Design the member that ties the two track beams of a 230 kg tracked robot together under its hull.

- Datum: vehicle centreline and ground. The beams' inner faces stand 235 mm each side of the centreline and run from 100 to 180 mm high.
- The hull's flat underside is 145 mm up and 274 wide; it rests on this part and is joined to it.
- Each track's load acts 260 mm from the centreline.
- Two of these share the load. Worst case: the whole weight on one track, 1,128 N each, with a factor of 3 for bumps.
- Lashing or towing strap: 1,500 N forwards, between hull and beam.
- At least 90 mm must stay clear above the ground.
- Mud, water, stones. Ten a year.

From the edge of the hull's flat to the middle of the track is 260 − 137 = 123 mm, so the worst moment is 1,128 × 0.123 = 139 N m. A 30 × 40 × 3 box tube standing on edge has a section modulus of about 3,800 mm³. That gives 36 MPa, or about 109 MPa with the bump factor, against 235 for S235.

The strap bends it the weaker way: at most 1,500 × 98 mm = 147 N m, about 46 MPa.

At 40 high it leaves 105 mm above the ground. Stock tube, sawn square to 470, fits between the beams and is welded at both ends and to the hull. Those welds close it, so a 5 mm hole in the middle of the underside lets hot air out during welding and coating, and water out later.

The model, in OpenSCAD:

```openscad
// Cross tube, drawn along x about its own middle, with z up. In the vehicle it lies crosswise, its middle on the centreline and 125 above the ground.

$fn = 96;

TRACK_Y = 260;
BEAM_W = 50;
CROSS_W = 30;
CROSS_H = 40;
CROSS_L = 2 * TRACK_Y - BEAM_W;
TUBE_WALL = 3;
TUBE_R = 4;
VENT_D = 5;
eps = 0.01;

module rounded_rectangle(w, h, r) {
    offset(r = r)
        square([w - 2 * r, h - 2 * r], center = true);
}

module box_section(w, h, wall, r) {
    difference() {
        rounded_rectangle(w, h, r);
        rounded_rectangle(w - 2 * wall, h - 2 * wall, r - wall);
    }
}

module cross_tube(length) {
    difference() {
        rotate([90, 0, 90])
            linear_extrude(height = length, center = true)
                box_section(CROSS_W, CROSS_H, TUBE_WALL, TUBE_R);

        // vent
        translate([0, 0, -CROSS_H / 2 - eps])
            cylinder(d = VENT_D, h = TUBE_WALL + 2 * eps);
    }
}

cross_tube(CROSS_L);
```
